The front fork of a small balance tricycle turns in this part. Measure along the steering axis, up from the front axle.

A plate on the fork ends at 171 mm, and the frame's weight rests on it through the lower bush. Use two bought flanged bushes: 25 mm bore, 28 mm outside, 20 mm long in the housing, with a 35 × 1.5 mm flange. Room ends at 300 mm, and above the upper bush a circlip and the stem's collar need 15.6 mm of it. The frame's 28 mm main tube is welded to the rear; its axis meets the steering axis at 227 mm and slopes down to the rear, 74° from it. That tube is otherwise closed at this end and has to breathe during welding. The steering limiter's lug is welded to the rear too, from 173.5 to 179.5 mm.

A child may pull the grips with 100 N, up to 463 mm up the axis. Quantity: 400 a year.

The two bushes set the bore at 28 mm, and the finished tube is 32 × 2 mm in mild steel, with enough wall to weld to. It is bought as 32 × 2.5 mm, with a 27 mm bore, because a 28 mm bore would leave the reamer nothing to cut. After welding it is bored to 27.75 mm and reamed to 28 mm, because the heat pulls it out of round.

Length is the free choice. At 106.5 mm the tube runs from 172.5 to 279 mm, the collar above it ends at 296.1 mm, and the bushes' middles stand 88 mm apart. A 100 N pull at the grips then loads the upper bush with 100 × 281 / 88 = 320 N, or 0.6 MPa on its bore, which is little for a plain plastic bush. The main tube's joint falls between the two bushes, at least 15 mm clear of each, so its weld isn't on a bearing seat. The limiter lug's weld is on the lower one, which therefore depends on the reaming.

A 5 mm hole through the rear wall, 54.5 mm from the foot, opens into the main tube. It lets the welding gas out and disappears behind the joint.

The model, in FreeCAD:

```python
"""Head tube. Its foot lies at z = 0, 172.5 mm up the steering axis from the front axle; +x is the rear."""

import FreeCAD as App
import Part
from FreeCAD import Vector

VENT_D = 5
HEAD = (32, 2)
NECK_AT = 227
BUSH_FLANGE_T = 1.5
PLATE_TOP = 171
HEAD_L = 106.5
HEAD_FOOT = PLATE_TOP + BUSH_FLANGE_T


def tube(size, length):
    d, wall = size
    return Part.makeCylinder(d / 2, length).cut(Part.makeCylinder(d / 2 - wall, length))


blank = tube(HEAD, HEAD_L)
height = NECK_AT - HEAD_FOOT

vent = Part.makeCylinder(VENT_D / 2, 20, Vector(0, 0, height), Vector(1, 0, 0))

result = blank.cut(vent)
Part.show(result)
```
